Each year 100,000 toy police cars need an upper body that guides the keys and stands a 110 N press and a 900 mm drop. In mm from the ground point on the centreline 29 mm ahead of the rear axle (x across, y forward, z up), screws rise from the floor at (±32.7, −51.3, 50) and (±28, 46, 27) and into the windscreen at (±11, 44, 50); the key board's top is at z 61, screwed at (±31, −7), (±31, −32) and (±12.8, 27.6). Key flanges stop at z 68 round a 27.5 disc at (0, −19.3), four arcs of radius 17.8 to 26 about it, 13.8 discs at (±25.4, −44.5), a 21.6 × 14 key at (0, 17) and 19.6 × 14 lenses at (±22.4, 17); a slider sits at (−27.5, 1.2), and 33 mm wheels turn at (y −29, z 16.5) and (y 28, z 17). The body stands on the floor's edge at z 4.8. A bumper's two lugs, 7 mm wide, reach in from the front at x ±28 and are clamped under the body's front screw bosses, from z 25.2 to 27. A 1.2 mm contact mat lies on the key board, with four 2.1 mm peg holes at a radius of 23.5 about (0, −19.3), on the diagonals.

The body is a deep box with many holes in its top, so I mould it in ABS, open side down. The roof is 2 mm thick, from z 68 to 70, and its underside is the stop for the key flanges.

The sides lean in by 2° and the wheel openings run out to the lower rim, so the two mould halves form everything without slides. The openings have a radius of 17.7 mm. That leaves 1.2 mm over the rear wheels and 0.7 mm over the front ones, which sit higher.

Each key hole has 0.2 mm of gap all round and the same 1° draft as a moulded cap, so the gap stays even. A low plinth surrounds the lenses and the long key.

The key board hangs from six 5.2 mm bosses under the roof, so keys and board keep their distance whatever the floor does. Longer bosses reach down to the floor's screws. A shelf inside the nose carries the front pair and the windscreen's screw wells.

CAD program (build123d, mm):

```python
"""Body shell."""

import math
from functools import cache
from build123d import *

WALL = 2  # shell
THIN = 1.6  # floor of the windscreen's screw wells; their walls are 0.3 thinner
DRAFT, PIN_DRAFT, SHUT_DRAFT = 1, 0.6, 3  # walls, bosses and ribs, faces where steel shuts on steel
PILOT, CLEAR, BOSS_D, WELL_D = 2.05, 2.9, 5.2, 5.6  # holes, bosses and head wells for 2.6 mm tapping screws
WHEEL_D = 33
FRONT_Y, REAR_Y, AXLE_Z = 28, -29, WHEEL_D / 2
RIM_Z = 4.8
ROOF_Z = 70
CEILING_Z = ROOF_Z - WALL
RIM_HALF, SIDE_LEAN = 42, 2
ROOF_HALF, SHOULDER_SLOPE, SHOULDER_R = 36.7, 1.4, 3.5  # the chamfer along each roof edge
CAB_Y, CAB_BOW, CAB_R, CAB_LEAN = 53.7, 2.8, 27, 2.2
TAIL_Y, TAIL_BOW, TAIL_R = -60.3, 1.5, 10
NOSE_Y, NOSE_CORNER, NOSE_ROOT, NOSE_Z = 54.7, (39.4, 51.5), (40.2, 42), 37
GRILLE_Y, GRILLE_HALF, GRILLE_Z = 57.1, 16, 28
ARCH_R, ARCH_SHIFT = 17.7, 2  # the opening; each flare leans toward the sill
ARCH_ROWS = [(38, 21.8, 43), (41, 20.6, 41.3), (43, 17.6, 39.3), (44.6, 11.8, 37), (45.5, 5, 34.8)]  # x, radius, top
SILL_X, SILL_Z, SILL_R, SILL_REACH = 44.4, 25, 3, 9  # SILL_REACH: how near it runs to the axles
SCREEN_SEAT = 0.9
SCREEN_LAP = 2
SCREEN_REAR_Y, SCREEN_CORNER, SCREEN_WIDEST, SCREEN_FRONT = 29.6, (33, 27.4), (34.6, 41), (34, 58)
SHELF_Y, SHELF_HALF = 38.5, 31.2  # the dashboard under the windscreen
SCREEN_SCREWS, SCREEN_BOSS_Z = [(x, 44) for x in (-11, 11)], 50
NOSE_SCREWS, NOSE_BOSS_Z = [(x, 46) for x in (-28, 28)], 27
TAIL_SCREWS, TAIL_BOSS_Z = [(x, -51.3) for x in (-32.7, 32.7)], 50
LUG_W = 7
KEY_GAP = 0.2
FLANGE = 1.2
PAD_Y = -19.3
START_D = 27.5
RING_OUT = 26
RING_IN = 17.8
RING_GAP = 5.3
ARROW_TURNS, DIAGONALS = (0, 90, 180, 270), (45, 135, 225, 315)
SMALL_D = 13.8
COLLAR_D = 16.2
COLLAR_H = 0.5
SMALL_KEYS = [(x, -44.5) for x in (-25.4, 25.4)]
HEEL_W = 5  # a tab behind each small key keeps it from tipping
BAR_CENTRE_Y, PLINTH, PLINTH_R, PLINTH_H = 17, (67, 16.8), 4.5, 1.2
SIREN = (21.6, 14)
LENS = (19.6, 14)
LENS_X = 22.4
LENS_R = 3.4
SLIDER = (-27.5, 1.2)
SLOT = (10.6, 6.2)
RAIL_H = 1.6
POST_D = 2
INDEX_W = 1.2
KEY_BOARD_TOP = 61
KEY_BOARD_SCREWS = [(side * x, y) for x, y in ((31, -7), (31, -32), (12.8, 27.6)) for side in (-1, 1)]  # the front pair carries the light bar
MAT_T = 1.2
MAT_PEG_R = 23.5
MAT_PRELOAD = 0.2
FENDER_X = 33
BASE = (Align.CENTER, Align.CENTER, Align.MIN)


def lean(height, angle=DRAFT):
    """How far a wall of that height moves over at that angle."""
    return abs(height) * math.tan(math.radians(angle))


def polar(radius, angle, start=(0, 0)):
    return start[0] + radius * math.cos(math.radians(angle)), start[1] + radius * math.sin(math.radians(angle))


def pull(plan, z0, z1, grow=0, draft=DRAFT, mode=Mode.ADD):
    """Extrudes the sketch plan(grow) from z0 to z1, with its walls leaning in by the draft."""
    loft([Pos(0, 0, z0) * plan(grow), Pos(0, 0, z1) * plan(grow - lean(z1 - z0, draft))], ruled=True, mode=mode)


def post(d, z0, z1, draft=PIN_DRAFT, mode=Mode.ADD):
    """A round boss at each current location: d across at z0, widening by the draft toward z1."""
    radii = [d / 2, d / 2 + lean(z1 - z0, draft)][:: 1 if z1 > z0 else -1]
    with Locations((0, 0, min(z0, z1))):
        if draft:
            Cone(*radii, abs(z1 - z0), align=BASE, mode=mode)
        else:
            Cylinder(d / 2, abs(z1 - z0), align=BASE, mode=mode)


def bore(d, z0, z1, draft=0):
    """A hole at each current location: d across at its mouth z0, narrowing by the draft toward z1."""
    post(d, z0, z1, -draft, Mode.SUBTRACT)


def oblong(w, h, r=0, at=(0, 0), turn=0):
    """The plan of a rectangle, with round corners if r is given."""

    def plan(grow):
        with BuildSketch() as sketch:
            with Locations(at):
                if r:
                    RectangleRounded(w + 2 * grow, h + 2 * grow, max(r + grow, 0.2), rotation=turn)
                else:
                    Rectangle(w + 2 * grow, h + 2 * grow, rotation=turn)
        return sketch.sketch

    return plan


def disc(d, at=(0, 0)):
    def plan(grow):
        with BuildSketch() as sketch:
            with Locations(at):
                Circle(d / 2 + grow)
        return sketch.sketch

    return plan


def bowed(front, corner, root, r=0):
    """The plan of a front that is bowed from corner to corner, with straight sides that run back to the root."""

    def plan(grow):
        (cx, cy), (rx, ry) = (corner[0] + grow, corner[1] + grow), (root[0] + grow, root[1])
        with BuildSketch() as sketch:
            with BuildLine():
                ThreePointArc((cx, cy), (0, front + grow), (-cx, cy))
                Polyline((-cx, cy), (-rx, ry), (rx, ry), (cx, cy))
            make_face()
            if r:
                fillet(sketch.vertices().group_by(Axis.Y)[-1], max(r + grow, 0.3))
        return sketch.sketch

    return plan


def top_edges(part):
    return part.faces().sort_by(Axis.Z)[-1].outer_wire().edges()


nose_plan = bowed(NOSE_Y, NOSE_CORNER, NOSE_ROOT, 1)
grille_plan = bowed(GRILLE_Y, (GRILLE_HALF, GRILLE_Y - 0.4), (GRILLE_HALF + 2, GRILLE_Y - 8))


def side_view(x, inset, front, rear, top=ROOF_Z, foot=0):
    """The cab's profile at x: tail, roof, and the curve down to the nose."""
    high = top - inset
    with BuildSketch(Plane.YZ.offset(x)) as view:
        Polygon((rear + inset - lean(RIM_Z - foot), foot), (front - inset + lean(RIM_Z - foot, CAB_LEAN), foot),
                (front - inset - lean(high - RIM_Z, CAB_LEAN), high), (rear + inset + lean(high - RIM_Z), high), align=None)
        fillet(view.vertices().group_by(Axis.Y)[-1].sort_by(Axis.X)[0], TAIL_R - inset)
        fillet(view.vertices().group_by(Axis.Y)[-1].sort_by(Axis.X)[-1], CAB_R - inset)
    return view.sketch


def crown(inset, front=CAB_Y, top=ROOF_Z, foot=-3):
    """Three profiles across the car, which bow the nose and the tail."""
    bows = {x: (x / ROOF_HALF) ** 2 for x in (-RIM_HALF - 1, 0, RIM_HALF + 1)}
    return [side_view(x, inset, front - CAB_BOW * bow, TAIL_Y + TAIL_BOW * bow, top, foot) for x, bow in bows.items()]


def shoulder(side, crease, slope, reach, inset=0, front=CAB_Y, top=ROOF_Z):
    """Two profiles whose loft chamfers one side, from the crease out to reach."""
    bow = (crease / ROOF_HALF) ** 2
    return [side_view(side * x, inset * math.hypot(1, slope) + slope * (x - crease), front - CAB_BOW * bow, TAIL_Y + TAIL_BOW * bow, top, side - 1)
            for x in (-RIM_HALF - 2, reach)]


@cache
def cab_form(inset=0):
    with BuildPart() as cab:
        loft(crown(inset))
        for side in (1, -1):
            loft(shoulder(side, ROOF_HALF, SHOULDER_SLOPE, RIM_HALF + 0.5 - inset, inset), ruled=True, mode=Mode.INTERSECT)
        pull(oblong(2 * RIM_HALF, 140), RIM_Z - 2, ROOF_Z + 2, lean(2, SIDE_LEAN) - inset, SIDE_LEAN, Mode.INTERSECT)
        if not inset:
            flanks = cab.faces().sort_by(Axis.X)
            fillet([e for f in (flanks[0], flanks[-1]) for e in f.edges() if e.center().Z > RIM_Z], SHOULDER_R)
    return cab.part


def archway(x, y, radius, top, draft, foot=0):
    """A round arch on leaning legs, square to the axles."""
    centre, left, right = (y, top - radius), 180 - draft, draft
    feet = [(p[0] + way * lean(p[1] - foot, draft), foot) for p, way in ((polar(radius, left, centre), -1), (polar(radius, right, centre), 1))]
    with BuildSketch(Plane.YZ.offset(x)) as arch:
        with BuildLine():
            CenterArc(centre, radius, right, left - right)
            Polyline(polar(radius, left, centre), *feet, polar(radius, right, centre))
        make_face()
    return arch.sketch


@cache
def skin_form(inset=0):
    """The shell's outer body, or with an inset the room inside it."""
    with BuildPart() as nose:
        pull(nose_plan, RIM_Z - 1, NOSE_Z - inset, lean(1) - inset)
        if not inset:
            fillet([e for e in top_edges(nose) if e.center().Y > NOSE_ROOT[1] + 1], 0.3)
        pull(grille_plan, RIM_Z - 1.5, GRILLE_Z - 0.8 * inset, lean(1.5) - 0.8 * inset)
    with BuildPart() as flares:
        for y in (FRONT_Y - ARCH_SHIFT, REAR_Y + ARCH_SHIFT):
            loft([archway(x - 0.8 * inset, y, radius - 0.6 * inset, top - 0.6 * inset, DRAFT) for x, radius, top in ARCH_ROWS])
        with BuildSketch(Plane.XZ.offset(-FRONT_Y + SILL_REACH)) as sill:
            Polygon((ROOF_HALF - inset, 1), (SILL_X - inset, 1), (SILL_X - inset - lean(SILL_Z - 1), SILL_Z - inset), (ROOF_HALF - inset, SILL_Z + 3 - inset), align=None)
            fillet(sill.vertices().sort_by(Axis.Y)[-2], SILL_R - inset)
        extrude(amount=FRONT_Y - REAR_Y - 2 * SILL_REACH)
    with BuildPart() as skin:
        add(cab_form(inset))
        add(nose.part)
        add(flares.part)
        add(flares.part.mirror(Plane.YZ))
        split(bisect_by=Plane.XY.offset(RIM_Z - 0.25 * inset))
    return skin.part


def screen_plan(grow, swell=0):
    """The windscreen from above. swell widens its high rear end, which evens out the gap that the draft leaves."""
    (cx, cy), (wx, wy), (fx, fy) = SCREEN_CORNER, SCREEN_WIDEST, SCREEN_FRONT
    rear, middle, front = grow + swell, grow + 0.8 * swell, grow - 0.5 * swell
    with BuildSketch() as sketch:
        with BuildLine():
            ThreePointArc((-cx - rear, cy - rear), (0, SCREEN_REAR_Y - rear), (cx + rear, cy - rear))
            for side in (1, -1):
                ThreePointArc((side * (cx + rear), cy - rear), (side * (wx + middle), wy), (side * (fx + front), fy))
            Line((fx + front, fy), (-fx - front, fy))
        make_face()
    return sketch.sketch


@cache
def screen_window():
    """The opening under the windscreen, down to the dashboard."""
    with BuildPart() as window:
        pull(screen_plan, ROOF_Z + 2, NOSE_Z, 0.8 - SCREEN_LAP, SHUT_DRAFT - 0.8)
    return window.part


def rim_notches(reach=70):
    """The wheel openings and the notches for the bumper's lugs, which are open to the rim."""
    with BuildPart() as notches:
        for side in (1, -1):
            for y in (FRONT_Y, REAR_Y):
                extrude(archway(side * FENDER_X, y, ARCH_R, AXLE_Z + ARCH_R, SHUT_DRAFT - 0.8), amount=reach - FENDER_X, dir=(side, 0, 0))
        for x, y in NOSE_SCREWS:
            with BuildSketch(Plane.XZ.offset(-y - BOSS_D / 2 - 0.5)):
                with Locations((x, NOSE_BOSS_Z + 0.1)):
                    Trapezoid(LUG_W + 0.4 + 2 * lean(NOSE_BOSS_Z, SHUT_DRAFT - 0.8), NOSE_BOSS_Z, 90.8 - SHUT_DRAFT, align=(Align.CENTER, Align.MAX))
            extrude(amount=y - reach - 10)
    return notches.part


def arrow_plan(grow, turn=0, at=(0, 0), ends=None):
    """One arc key, which points to +y before it is turned."""
    apex = (RING_GAP / 2 - (grow if ends is None else ends)) * math.sqrt(2)
    with BuildSketch() as sketch:
        Circle(RING_OUT + grow)
        Circle(RING_IN - grow, mode=Mode.SUBTRACT)
        Polygon((0, apex), (40, apex + 40), (-40, apex + 40), align=None, mode=Mode.INTERSECT)
        fillet(sketch.vertices(), max(0.9 + (grow if ends is None else ends), 0.2))
    return Pos(at) * Rot(0, 0, turn) * sketch.sketch


def lens_plan(grow, side=1, at=(0, 0), inner=None):
    """One lens: round corners at its outer end, square ones next to the siren key."""
    x0, x1, half = -LENS[0] / 2 - (grow if inner is None else inner), LENS[0] / 2 + grow, LENS[1] / 2 + grow
    with BuildSketch() as sketch:
        Polygon((x0, -half), (x1, -half), (x1, half), (x0, half), align=None)
        fillet(sketch.vertices().group_by(Axis.X)[-1], max(LENS_R + 0.6 * grow, 0.5))
    return Pos(at) * Rot(0, 0, 90 - 90 * side) * sketch.sketch


def roof_openings():
    """Each opening of the roof as (plan, height of the face that it breaks through)."""
    return [(disc(START_D, (0, PAD_Y)), ROOF_Z),
            *[(lambda g, turn=turn: arrow_plan(g, turn, (0, PAD_Y)), ROOF_Z) for turn in ARROW_TURNS],
            *[(disc(SMALL_D, at), ROOF_Z + COLLAR_H) for at in SMALL_KEYS],
            (oblong(*SIREN, at=(0, BAR_CENTRE_Y)), ROOF_Z + PLINTH_H),
            *[(lambda g, side=side: lens_plan(g, side, (side * LENS_X, BAR_CENTRE_Y)), ROOF_Z + PLINTH_H) for side in (1, -1)],
            (oblong(SLOT[0] - 2 * KEY_GAP, SLOT[1] - 2 * KEY_GAP, 1.4, SLIDER), ROOF_Z)]


def heel_plan(grow, at=(0, 0)):
    """The tab behind a small key."""
    with BuildSketch() as sketch:
        Circle(SMALL_D / 2 + FLANGE + grow)
        Rectangle(HEEL_W + 2 * grow, SMALL_D, align=(Align.CENTER, Align.MAX), mode=Mode.INTERSECT)
    return Pos(at) * sketch.sketch


def heel_pockets(grow=0):
    """Flat seats for those tabs, where the roof curves down to the tail"""
    with BuildPart() as pockets:
        for at in SMALL_KEYS:
            pull(lambda g: heel_plan(g, at), CEILING_Z + grow, CEILING_Z - 3, KEY_GAP + 0.05 + grow, -DRAFT)
    return pockets.part


with BuildPart() as rebate:  # the windscreen lies in it
    pull(lambda g: screen_plan(g, -0.5), ROOF_Z + 2, NOSE_Z, 0.7, PIN_DRAFT)
    loft(crown(SCREEN_SEAT), mode=Mode.SUBTRACT)
with BuildPart() as tail_bosses:
    with Locations(*TAIL_SCREWS):
        post(BOSS_D, TAIL_BOSS_Z, ROOF_Z)
    add(cab_form(WALL / 2), mode=Mode.INTERSECT)
with BuildPart() as plinths:
    pull(oblong(*PLINTH, PLINTH_R, (0, BAR_CENTRE_Y)), ROOF_Z - 1, ROOF_Z + PLINTH_H, 0.1, SHUT_DRAFT)
    fillet(top_edges(plinths), 0.5)
    with Locations(*SMALL_KEYS):
        post(COLLAR_D - 0.4, ROOF_Z + COLLAR_H, ROOF_Z - 1.5, 15)
with BuildPart() as shell:
    add(skin_form())
    add(plinths.part)
    add(skin_form(WALL), mode=Mode.SUBTRACT)
    add(rebate.part, mode=Mode.SUBTRACT)
    add(screen_window(), mode=Mode.SUBTRACT)
    add(rim_notches(), mode=Mode.SUBTRACT)
    # Dashboard, with wells for the windscreen's screws and bosses for the chassis
    extrude(Pos(0, 0, NOSE_Z) * bowed(NOSE_Y - 1.5, (SHELF_HALF, NOSE_Y - 3.5), (SHELF_HALF, SHELF_Y))(0), amount=WALL, dir=(0, 0, -1))
    with Locations(*SCREEN_SCREWS):
        post(WELL_D + 2 * THIN - 0.6, SCREEN_BOSS_Z, NOSE_Z - 1)
        post(WELL_D, SCREEN_BOSS_Z - THIN, NOSE_Z - WALL - 1, mode=Mode.SUBTRACT)
        bore(CLEAR, SCREEN_BOSS_Z + 1, SCREEN_BOSS_Z - WALL)
    with Locations(*NOSE_SCREWS):
        post(BOSS_D, NOSE_BOSS_Z, NOSE_Z - 1)
        bore(PILOT, NOSE_BOSS_Z, NOSE_Z + 0.5, PIN_DRAFT)
    add(tail_bosses.part)
    with Locations(*TAIL_SCREWS):
        bore(PILOT, TAIL_BOSS_Z, CEILING_Z - 1.5, PIN_DRAFT)
    # Under the roof: bosses for the key board, ribs and pegs for the mat, index ribs, slider rails
    with Locations(*KEY_BOARD_SCREWS):
        post(BOSS_D, KEY_BOARD_TOP, CEILING_Z + 0.2)
        bore(PILOT, KEY_BOARD_TOP, CEILING_Z + 0.1, PIN_DRAFT)
    for angle in DIAGONALS:
        inner, outer = START_D / 2 + 0.6, MAT_PEG_R - 3
        pull(oblong(outer - inner, INDEX_W, 0, polar((inner + outer) / 2, angle, (0, PAD_Y)), angle), CEILING_Z + 0.5, KEY_BOARD_TOP + MAT_T - MAT_PRELOAD, 0, PIN_DRAFT)
        with Locations(polar(MAT_PEG_R, angle, (0, PAD_Y))):
            post(POST_D, KEY_BOARD_TOP + 0.1, CEILING_Z + 0.5)
    for x, y in SMALL_KEYS:
        pull(oblong(INDEX_W, 2.4, 0, (x, y + SMALL_D / 2 + 1.7)), CEILING_Z + 0.5, CEILING_Z - 2.6, 0, PIN_DRAFT)
    for side in (1, -1):
        pull(oblong(SLOT[0], 1.1, 0, (SLIDER[0], SLIDER[1] + side * (SLOT[1] / 2 + 0.7))), CEILING_Z + 0.5, CEILING_Z - RAIL_H)
    for plan, top in roof_openings():
        pull(plan, CEILING_Z - 2, top + 0.5, KEY_GAP + lean(2), mode=Mode.SUBTRACT)
    add(heel_pockets(), mode=Mode.SUBTRACT)

result = shell.part
```
